A breaker's live steel lever, at 600 V, is moved from outside through this insulating handle, 1,500 a year. From the lever's pivot axis, the lever's flat top lies 53.2 mm up, 15 mm long in the direction of swing and 36 mm across, with two 2.9 mm tapping screws from below, 4 mm either side of the middle; the breaker's cover is domed inside to a 57.7 mm radius, with a slot 54 mm long and 20 mm wide that ends 61.5 mm up. The lever swings 15° one way and 13° the other from upright, and no gap over 2 mm may open in the slot; two steel lips, 20 mm apart at 72 mm up and 13.5 mm apart at 80 mm, push the handle with up to 200 N.

The handle insulates a live lever beside an arc chamber, so it is compression moulded in BMC.

A curved shield, 54 mm inside radius and 57 mm outside, follows the cover's dome with 0.7 mm to spare. It is 76 mm long, so after the 15° swing its trailing edge stops less than 1.5 mm short of the slot's end, and after the 13° swing its other edge still covers the slot's other end. At 25 mm wide, less its draft, it overlaps the slot by just over 2 mm each side, and it widens to about 37 mm in the middle to overhang the lever.

The shield reaches 38 mm from the pivot at both ends, because the handle screws on either way round. Reaches of 38.5 and 37 mm would leave less than 1 mm at both ends of the swing, but only with the longer end on the side of the 13° swing; the wrong way round, the 15° swing would open a gap of 2.5 mm, 0.5 mm too much. With equal ends there is no wrong way.

The neck starts at 14 × 18 mm, passes the 20 mm slot and tapers to about 12 mm at its top, 81 mm up, where the lips close in. With 200 N at 80 mm, bending where it leaves the shield is 200 × 23/554 = 8 MPa, which is low for BMC.

The underside is flat where it sits on the lever, with two 2.6 mm holes, 9 mm deep, for the screws.

The part in CadQuery (millimetres):

```python
"""Toggle; x points in the direction of the lever's swing."""

import cadquery as cq

DRAFT = 0.5
LEVER_TOP = 53.2
SHIELD_R = 54
TOGGLE_R = 81
TOGGLE_SCREWS = (-4, 4)

# the shield overhangs the live lever; its ends are equal, so that the toggle fits either way round
plan = (
    cq.Workplane("XY", origin=(0, 0, 35))
    .polyline(
        [
            (-38, -12.5),
            (-18, -12.5),
            (-18, -18.6),
            (18, -18.6),
            (18, -12.5),
            (38, -12.5),
            (38, 12.5),
            (18, 12.5),
            (18, 18.6),
            (-18, 18.6),
            (-18, 12.5),
            (-38, 12.5),
        ]
    )
    .close()
    .extrude(TOGGLE_R - 35, taper=1)
)
toggle = cq.Workplane("XZ").circle(SHIELD_R + 3).extrude(20, both=True).intersect(plan)

grip = (
    cq.Workplane("XY", origin=(0, 0, LEVER_TOP))
    .placeSketch(cq.Sketch().rect(14, 18).vertices().fillet(2.5))
    .extrude(TOGGLE_R - LEVER_TOP, taper=2)
)
toggle = toggle.union(grip).faces(">Z").edges().fillet(1)

# the shield's underside, flat where it sits on the lever
underside = (
    cq.Workplane("XZ")
    .circle(SHIELD_R)
    .extrude(20, both=True)
    .intersect(cq.Workplane("XY").box(2 * SHIELD_R, 40, 2 * LEVER_TOP))
)
toggle = toggle.cut(underside)

screws = (
    cq.Workplane("XY", origin=(0, 0, LEVER_TOP))
    .pushPoints([(0, y) for y in TOGGLE_SCREWS])
    .circle(2.6 / 2)
    .extrude(9, taper=DRAFT)
)
result = toggle.cut(screws)
```
